We need 3,000 casing halves a year to close the front of a side channel blower's first stage, pass its air to the second and cool it on the way, at up to 0.57 bar. Forward from the rear joint: the casing behind has a Ø360 x 3 recess, a Ø330 impeller 0.5 mm inside, its rim bored Ø239.8 x 4 for a sealing lip, and a channel between 124 and 174 mm radius, blocked round 180°; the next casing starts at 23 mm, with a Ø62 bore free for 4 mm round a Ø40 sleeve, and a Ø46 air hole at 149 mm radius and 205°, clockwise from the top as seen from the front. Eight M6 screws pass at 188 mm radius, ±25.7, ±77.1, ±128.6 and ±162.9°, and a cowl of 212 mm inside radius, which guides the motor fan's air from -82 to 144°, is held by M4 screws at -64.3 and 141.4°, 7 mm from the joint.

The piece is a shallow dish, die-cast in A380. Its back is left open toward the second stage: the web is 4 mm thick and eight radial ribs stiffen it. Closed at the back, it would hold a pocket that only a loose core could form.

Two turned spigots keep the stages in line. One is Ø359.96 in the Ø360 recess. The other is a Ø61.98 nose, 3 mm long, which stops 1 mm short of the end of the free bore.

The channel is 18 mm deep. At 205° a passage leaves it straight through the casting, narrowing from about 47 to 46 mm, so the die forms it without a slide and no outside pipe is needed.

Along the cowl stand 71 fins, 3.2° apart, along the die's pull. Most are 3.4 mm thick at the joint, less than an M4 screw, so the two that carry the cowl's threads are 7.4 mm.

The part in build123d (millimetres):

```python
"""Middle cover.

z runs forward from the rear joint and x upward, so the brief's clockwise angles are negative here.
"""

from functools import cache
from math import cos, radians, sin, tan
from build123d import *

WALL, STOCK, DRAFT, FIN_DRAFT, DEEP_DRAFT = 4, 0.6, 2, 0.8, 0.6
CLEAR = {4: 5, 5: 5.5, 6: 6.6, 8: 9, 10: 11}
PITCH = {4: 0.7, 5: 0.8, 6: 1, 8: 1.25, 10: 1.5}
TAP_DRILL = {4: 3.3, 5: 4.2, 6: 5, 8: 6.8, 10: 8.5}
THREAD = {4: 10, 5: 10, 6: 14, 8: 17, 10: 16}  # depth of blind threads
MIDDLE_JOINT = 101
REAR_JOINT = 124
IMPELLER_R = 165
GAP = 0.4
CHANNEL_IN, CHANNEL_OUT, CHANNEL_CORNER = 124, 174, 20
CHANNEL_R = (CHANNEL_IN + CHANNEL_OUT) / 2
COVER_DEPTH = 18
LIP_R = 119.6
LIP_T = 3
LIP_H = 3
WEB_RECESS = 2
PORT_SPREAD, STRIPPER_HALF, TRANSFER_D, TRANSFER_BOSS = 25, 14, 46, 55
STRIPPER_1 = 180
TRANSFER_ANGLE = STRIPPER_1 + PORT_SPREAD
FLANGE_R, FLANGE_T, SPIGOT_R, SPIGOT_H = 186, 6, 180, 3
SPIGOT_FIT, PILOT_PLAY = SPIGOT_R - 0.02, 0.01  # the spigots centre the front bearing on the stator
RIM_PITCH = 360 / 7
RIM_SCREW_R = 188
RIM_BOSS_D = 14
RIM_POST_W = 11
RIM_ANGLES = [side * k * RIM_PITCH for side in (-1, 1) for k in (0.5, 1.5, 2.5, 2.5 + 2 / 3)]  # seven even places, but two screws straddle the lowest
COOLER_PITCH, COOLER_FINS, COOLER_R = 360 / 112, range(-25, 46), 212
COWL_RIBS, COWL_SCREW_IN = (-20, 44), 7
HUB_BOSS_R = 36
SEAL_D = 62
CUT = Mode.SUBTRACT


def lean(height, angle=DRAFT):
    return abs(height) * tan(radians(angle))


def around(r, angle, z=0):
    return r * cos(radians(angle)), r * sin(radians(angle)), z


def outline(points):
    with BuildSketch() as sketch:
        corners = [p[:2] for p in points]
        area = sum(a[0] * b[1] - a[1] * b[0] for a, b in zip(corners, corners[1:] + corners[:1]))
        Polygon(*(corners if area > 0 else corners[::-1]), align=None)
        for u, v, radius in (p for p in points if len(p) == 3):
            fillet(sketch.vertices().sort_by_distance((u, v, 0))[0], radius)
    return sketch.sketch


def revolved(points):
    with BuildPart() as body:
        with BuildSketch(Plane.XZ):
            add(outline(points))
        revolve(axis=Axis.Z)
    return body.part


def ring_section(r0, r1, z0, z1, flare=0):
    return [(r0, z0), (r1, z0), (r1 + flare, z1), (r0, z1)]


def ring(*sizes):
    return revolved(ring_section(*sizes))


def boss(d, root, tip, angle=DRAFT):
    """A drafted boss or core pin, d across at its tip."""
    return revolved([(0, root), (d / 2 + lean(tip - root, angle), root), (d / 2, tip), (0, tip)])


def prism(sketch, plane, height, angle=DRAFT):
    with BuildPart() as body:
        with BuildSketch(plane):
            add(sketch)
        extrude(amount=height)
        if angle:
            draft(body.faces().filter_by(plane, reverse=True), plane, angle)
    return body.part


def facing_down(z):
    return Plane((0, 0, z), x_dir=(1, 0, 0), z_dir=(0, 0, -1))


def fin(points, thick, angle=FIN_DRAFT):
    """A radial fin with the outline (r, z), thinning toward +z."""
    low, high = min(p[1] for p in points) - 1, max(p[1] for p in points) + 1
    tip = thick / 2 - lean(high - low, angle)
    with BuildPart() as body:
        with BuildSketch(Plane.XZ):
            add(outline(points))
        extrude(amount=thick, both=True)
        with BuildSketch(Plane.YZ):
            Polygon((-thick / 2, low), (thick / 2, low), (tip, high), (-tip, high), align=None)
        extrude(amount=2 * COOLER_R, both=True, mode=Mode.INTERSECT)
    return body.part


def at_angles(shape, angles):
    return [shape.rotate(Axis.Z, a) for a in angles]


def tapped(d, places, way, depth=None):
    """Blind threads that start at the places and run along way."""
    depth, r = depth or THREAD[d], TAP_DRILL[d] / 2
    drilled = depth + 2 * PITCH[d]
    hole = revolved([(0, -1), (d / 2, -1), (d / 2, depth), (r, depth), (r, drilled), (0, drilled + lean(r, 20))])
    return [hole.moved(Plane(p, z_dir=way).location) for p in places]


def rim_screws(z=0):
    return [around(RIM_SCREW_R, a, z) for a in RIM_ANGLES]


def rim_bosses(height, post_draft=0):
    """The bosses of the rim screws, each tied to the channel's wall by a rib. Between the cooler's fins they are narrow, long posts."""
    with BuildPart() as tied:
        add(fin([(CHANNEL_R, 1), (RIM_SCREW_R, 1), (RIM_SCREW_R, height - 3), (CHANNEL_R + 3, height - 3)], 3.2, DEEP_DRAFT))
        if post_draft:
            half = [(CHANNEL_OUT + 3, 1.5), (RIM_SCREW_R - 3, RIM_POST_W / 2, 6), (RIM_SCREW_R + RIM_BOSS_D / 2, RIM_POST_W / 2, 4)]
            add(prism(outline(half + [(p[0], -p[1], *p[2:]) for p in reversed(half)]), facing_down(height), height + STOCK, -post_draft))
        else:
            with Locations((RIM_SCREW_R, 0)):
                add(boss(RIM_BOSS_D, -STOCK, height))
    return at_angles(tied.part, RIM_ANGLES)


def channel(floor, grow=0):
    slope, corner = lean(floor + 10, 1.2), CHANNEL_CORNER + grow
    return revolved([(CHANNEL_IN - grow - 1, -10), (CHANNEL_OUT + grow, -10),
                     (CHANNEL_OUT + grow - slope, floor + grow, corner), (CHANNEL_IN - grow - 1 + slope, floor + grow, corner)])


def stripper(floor, angle, inset=0):
    """The sector between outlet and inlet, in which the walls close in on the blades."""
    sector = [(r, side * (lean(r, STRIPPER_HALF) - inset)) for r, side in ((90, -1), (200, -1), (200, 1), (90, 1))]
    return prism(outline(sector), facing_down(floor + 10), floor + 22, 4).rotate(Axis.Z, angle)


@cache
def air_room(run, depth, angle):
    """The side channel and the room of the impeller, as cast."""
    web, land, tip = run + WEB_RECESS, run - STOCK, IMPELLER_R + GAP
    with BuildPart() as room:
        add(channel(run + depth))
        add(stripper(run + depth, angle), mode=CUT)
        add(revolved([(0, -10), (tip - 0.1, -10), (tip - 0.1 - lean(land + 10, 1), land), (LIP_R - 1, land), (LIP_R - 2, web), (0, web)]))
    return room.part


def casing_body(run, depth, angle, back):
    """Channel wall, web and flange, still solid, and cored out behind the stripper."""
    web, shroud = run + WEB_RECESS + WALL, IMPELLER_R + GAP + WALL
    with BuildPart() as body:
        add(channel(back - WALL, WALL))
        split(bisect_by=Plane.XY.offset(-STOCK))
        add(stripper(run + depth, angle, WALL), mode=CUT)
        add(revolved([(0, -STOCK), (FLANGE_R, -STOCK), (FLANGE_R - 0.4, FLANGE_T - 0.5), (shroud, FLANGE_T), (shroud - 1, web), (0, web)]))
    return body.part


def spigot():
    return revolved([(CHANNEL_OUT - 0.1, -STOCK), (SPIGOT_R + STOCK, -STOCK), (SPIGOT_R + 0.4, -SPIGOT_H - 0.3), (CHANNEL_OUT + 0.1, -SPIGOT_H - 0.3)])


def sealing_lip(run):
    root, tip, inside = run + WEB_RECESS + 1, run - LIP_H, LIP_R - LIP_T
    return revolved([(inside - 0.3, root), (LIP_R + 0.7, root), (LIP_R + 0.4, tip), (inside, tip)])


def cooler_fins(height, numbers, thick=3.8, side=1):
    """The fins under the cowl, which cool the air between the stages."""
    blade = fin([(CHANNEL_R, -STOCK), (COOLER_R, -STOCK), (COOLER_R - lean(height, DEEP_DRAFT), height), (CHANNEL_R, height)], thick, DEEP_DRAFT)
    return at_angles(blade, [side * k * COOLER_PITCH for k in numbers])


COVER_FACE = [(LIP_R, CHANNEL_OUT + 0.5, -5, 0), (SPIGOT_FIT, COOLER_R + 12, -5, 0), (CHANNEL_OUT, SPIGOT_R + 1, -5, 0.3 - SPIGOT_H)]


def cowl_threads(side):
    """Places and way of the thread in each thick fin, at its high end."""
    return [([around(COOLER_R, side * k * COOLER_PITCH, COWL_SCREW_IN)], around(-1, side * k * COOLER_PITCH)) for k in COWL_RIBS]


MIDDLE_COVER_L = REAR_JOINT - MIDDLE_JOINT
MIDDLE_COVER_CUTS = COVER_FACE + [(SEAL_D / 2 - PILOT_PLAY, COOLER_R + 2, MIDDLE_COVER_L, MIDDLE_COVER_L + 5)]


@cache
def middle_cover_casting():
    back, nose = MIDDLE_COVER_L + STOCK, MIDDLE_COVER_L + SPIGOT_H
    with BuildPart() as cover:
        add(casing_body(0, COVER_DEPTH, -STRIPPER_1, back))
        add(cooler_fins(MIDDLE_COVER_L - 1, [k for k in COOLER_FINS if k not in COWL_RIBS], 3.4, -1) + cooler_fins(MIDDLE_COVER_L - 1, COWL_RIBS, 7.4, -1))
        add(rim_bosses(back, 1))
        with Locations(around(CHANNEL_R, -TRANSFER_ANGLE)):
            add(boss(TRANSFER_BOSS, 3, back - 0.1))
        add(revolved([(0, 3), (HUB_BOSS_R - 1, 3), (HUB_BOSS_R - 1.7, back), (SEAL_D / 2 + STOCK, back), (SEAL_D / 2 + 0.4, nose), (0, nose)]))
        with PolarLocations(0, 8):
            add(fin([(HUB_BOSS_R - 4, 3), (CHANNEL_R, 3), (CHANNEL_R - 2, back - 7), (HUB_BOSS_R - 4, back - 7)], 4, 1.5))
        add(air_room(0, COVER_DEPTH, -STRIPPER_1), mode=CUT)
        add([spigot(), sealing_lip(0)])
        with Locations(around(CHANNEL_R, -TRANSFER_ANGLE)):
            add(boss(TRANSFER_D, 0, back + 1, 1.5), mode=CUT)
        add(boss(SEAL_D - 7, nose, 1), mode=CUT)
        with Locations(*rim_screws()):
            add(boss(CLEAR[6], back, -STOCK, 1.5), mode=CUT)
    return cover.part


with BuildPart() as cover:
    add(middle_cover_casting())
    add([ring(*cut) for cut in MIDDLE_COVER_CUTS], mode=CUT)
    for thread in cowl_threads(-1):
        add(tapped(4, *thread), mode=CUT)

result = cover.part
```
